We need the swinging half of a handcuff ring, 100,000 a year. It closes round the wrist, ratchets into the lock, and when empty passes right through and comes round again.

Everything is measured from the pivot, with angles clockwise from the chain's direction, the way the bow closes.
- Pivot shank 4.0 mm; hub of the cheeks 6.3 mm radius; gap between cheeks 4.3 mm.
- Fixed arms: inner edge a half circle of 26 mm radius, from the hub to radius 58.3 at 12.4°.
- Pawl: three teeth at 2.25° pitch, flanks undercut 8°, the last flank at -3.2°. Lock wall at radius 64.7.
- Guide rib on the far cheek, as seen with the bow closing clockwise: 2.5 mm wide, 1.2 mm high, mid-radius 59.6, from -13° to 5°.
- The mouth, at -24.5°, flares by 1 mm on each side.

Inner perimeter: 200 mm or more at the first notch, 165 mm or less at the last. It must take 2,200 N pushed outward at mid-bow, and be kind to skin.

Twenty teeth against the pawl's three give 22 notches, which take the perimeter from 202 mm to about 150 mm. The teeth are centred on the pivot, so every notch meshes alike. Their tips and roots are rounded to 0.2 mm.

The bow is C45 at 48 HRC, 4 mm thick and 8.2 mm wide. Stress under the outward push is an estimated 1,045 MPa, to be proved by a pull test. It is blanked without teeth and its edges are coined to R1. The blank carries 1 mm of stock over the crests, so broaching removes the rounded edge and leaves teeth of full thickness.

A groove 3 mm wide and 1.4 mm deep runs over the rib with 0.25 mm on each side. It is finished in one set-up with the 4.2 mm pivot hole, to keep the two concentric. The nose thins by 1.3 mm on each face over 6.5 mm, so it finds the mouth despite side play.

The part in CadQuery (millimetres):

```python
"""Bow."""

import math
import cadquery as cq

LOCK_T = 4  # the bow's thickness
EDGE_R = 1  # coined on the bow's edges
PLAY = 0.1
BOSS_R = 6.3
BOSS_BLEND = 14
PIVOT_D = 4
BOW_IN = 55.4
BOW_W = 8.2
BOW_LEAN = 4.6
TEETH, TOOTH_PITCH = 20, 2.25  # degrees, 2.5 mm along the track
TIP_R, ROOT_R = 64.6, 62.6  # to the sharp corners
TOOTH_ROUND = 0.2  # tips and roots
UNDERCUT = 8  # a pull on the bow draws the pawl in
HEEL = -18.75  # the last tooth's flank
NOSE, NOSE_R = 29.5, (56.5, 60)  # the bow's tip lies between the arms
NOSE_TAPER = (6.5, 1.3)  # length and depth on each face: it finds the mouth at the full side play of the pivot
NOSE_ROUND = 0.4  # the taper's edges
TRACK_R = 64.7  # the lock wall's arc, just clear of the teeth
GUIDE_R = 59.6
GROOVE_W, GROOVE_DEPTH = 3, 1.4


def polar(r, angle, centre=(0, 0)):
    return (centre[0] + r * math.sin(math.radians(angle)), centre[1] + r * math.cos(math.radians(angle)))


def round_off(sketch, *corners):
    """Fillets the corner that lies nearest to each point."""
    for point, radius in corners:
        sketch.vertices(cq.selectors.NearestToPointSelector(point)).fillet(radius).reset()
    return sketch


def ratchet(first, count):
    """Root and tip of each tooth's steep flank, in the closing direction."""
    lean = math.degrees((TIP_R - ROOT_R) * math.tan(math.radians(UNDERCUT)) / ROOT_R) / 2
    return [point for k in range(count) for point in (polar(ROOT_R, first + k * TOOTH_PITCH + lean), polar(TIP_R, first + k * TOOTH_PITCH - lean))]


def lead_in(angle, length, depth, z):
    """A wedge across the bow's track, in the face at height z: so deep at this angle, it runs out that much further clockwise."""
    plane = cq.Plane(
        origin=(*polar(TRACK_R, angle), z),
        xDir=(*polar(1, angle + 90), 0),
        normal=(*polar(-1, angle), 0),
    )
    return (
        cq.Workplane(plane)
        .polyline([(length, 0), (-length, 2 * depth), (-length, -2 * depth)])
        .close()
        .extrude(2 * BOW_W)
    )


def bow_outline():
    """The blank, whose track has stock for the teeth."""
    r, rim, heel = (BOW_IN - BOSS_R) / 2, TIP_R + EDGE_R, HEEL - 1
    reach, outer = BOSS_R + r, r + BOW_W
    centre, crown = polar(reach, BOW_LEAN), polar(BOW_IN, BOW_LEAN)
    track = [polar(rim, heel), polar(rim, HEEL + (TEETH - 1) * TOOTH_PITCH)]
    nose = [polar(radius, NOSE) for radius in NOSE_R]

    # where the bow's outer arc meets the heel and the boss
    swing = math.radians(BOW_LEAN - heel)
    throat = polar(reach * math.cos(swing) + math.sqrt(outer**2 - (reach * math.sin(swing)) ** 2), heel)
    spread = math.degrees(math.acos((reach**2 + BOSS_R**2 - outer**2) / (2 * reach * BOSS_R)))
    waist = polar(BOSS_R, BOW_LEAN - spread)

    outline = (
        cq.Workplane("XY")
        # the wrist's room
        .moveTo(*polar(BOSS_R, BOW_LEAN))
        .threePointArc(polar(r, BOW_LEAN - 90, centre), crown)
        .tangentArcPoint(nose[0], relative=False)
        # the ratchet's track and the nose
        .lineTo(*nose[1])
        .lineTo(*track[1])
        .threePointArc(polar(rim, 0), track[0])
        .lineTo(*throat)
        # the back and the boss
        .threePointArc(polar(outer, BOW_LEAN - 90, centre), waist)
        .threePointArc(polar(BOSS_R, BOW_LEAN + 90), polar(BOSS_R, BOW_LEAN))
        .close()
        .val()
    )
    return round_off(
        cq.Sketch().face(outline),
        (nose[0], 1.8),
        (nose[1], 2.5),
        (track[0], 1.5),
        (track[1], 1.5),
        (throat, 1),
        (waist, BOSS_BLEND),
    )


def coined_bow():
    length, depth = NOSE_TAPER
    blank = cq.Workplane("XY").placeSketch(bow_outline()).extrude(LOCK_T)
    blank = blank.faces("|Z").edges().fillet(EDGE_R)
    for z in (0, LOCK_T):
        blank = blank.cut(lead_in(NOSE, -length, depth, z))
    return (
        blank.faces("%PLANE")
        .filter(lambda face: 0.5 < abs(face.normalAt().z) < 0.99)
        .edges()
        .filter(lambda edge: edge.BoundingBox().zlen > 0.001)
        .fillet(NOSE_ROUND)
    )


def bow_broach():
    """What the broach takes away: it runs out behind the heel, and along the first tooth's ramp to the nose."""
    *teeth, root = ratchet(HEEL, TEETH + 1)[:-1]
    tip = teeth[-1]
    ramp_end = (tip[0] + 3 * (root[0] - tip[0]), tip[1] + 3 * (root[1] - tip[1]))
    start = polar(ROOT_R, HEEL - TOOTH_PITCH)
    gaps = cq.Sketch().polygon([start, *teeth, ramp_end, polar(2 * TIP_R, NOSE), polar(2 * TIP_R, HEEL), start])
    return round_off(gaps, *((corner, TOOTH_ROUND) for corner in teeth))


def groove(width):
    return cq.Workplane("XY").circle(GUIDE_R + width / 2).circle(GUIDE_R - width / 2).extrude(GROOVE_DEPTH)


pivot_hole = cq.Workplane("XY").circle((PIVOT_D + 2 * PLAY) / 2).extrude(LOCK_T)

result = (
    coined_bow()
    .cut(cq.Workplane("XY").placeSketch(bow_broach()).extrude(LOCK_T))
    .cut(pivot_hole)
    .cut(groove(GROOVE_W))
)
```
